The circuit board of a pluggable module rests on ledges and has no screws. Something must press its rear end down where the narrow contact card begins, so that it doesn't rattle or lift as the host connector grips it.

- Space between board and lid: 0.55 mm with a 1.0 mm board. Boards run from 0.9 to 1.1 mm.
- Pocket in the lid: 8.2 mm wide, 1.8 mm long, open toward the front.
- Copper tracks run underneath, so it must not conduct.
- It should also push the lid gently upward, against hooks that hold the lid's rear.
- Fitted to the lid by hand, without separate glue; 0 to 70 °C.
- Yearly quantity: 200,000.

Board thickness alone moves the gap between 0.45 and 0.65 mm, so a rigid pad would either crush the board or miss it. A soft silicone sheet of 0.75 mm is squeezed by 0.2 mm on a nominal board, and by 0.1 to 0.3 mm over the whole range. It always presses on both board and lid, and it insulates.

I make it a strip, 8.0 mm across the board and 1.6 mm along it. The width fills the pocket with 0.1 mm to spare on each side and spreads the push over the card's root. The short length fits the pocket and keeps the force low, and the silicone can bulge out at the open front.

It is die-cut with 0.5 mm corner radii, and its own tacky face holds it to the lid during assembly.

The part in OpenSCAD (millimetres):

```openscad
// Board cushion.

$fn = 96;

PAD_R = 0.5;
PAD_T = 0.75;
CUSHION_L = 1.6;
CUSHION_W = 8.0;
length = CUSHION_L;
width = CUSHION_W;
radius = PAD_R;
thickness = PAD_T;

module patch() {
    linear_extrude(height = thickness)
        offset(r = radius)
            square([length - 2 * radius, width - 2 * radius], center = true);
}

patch();
```
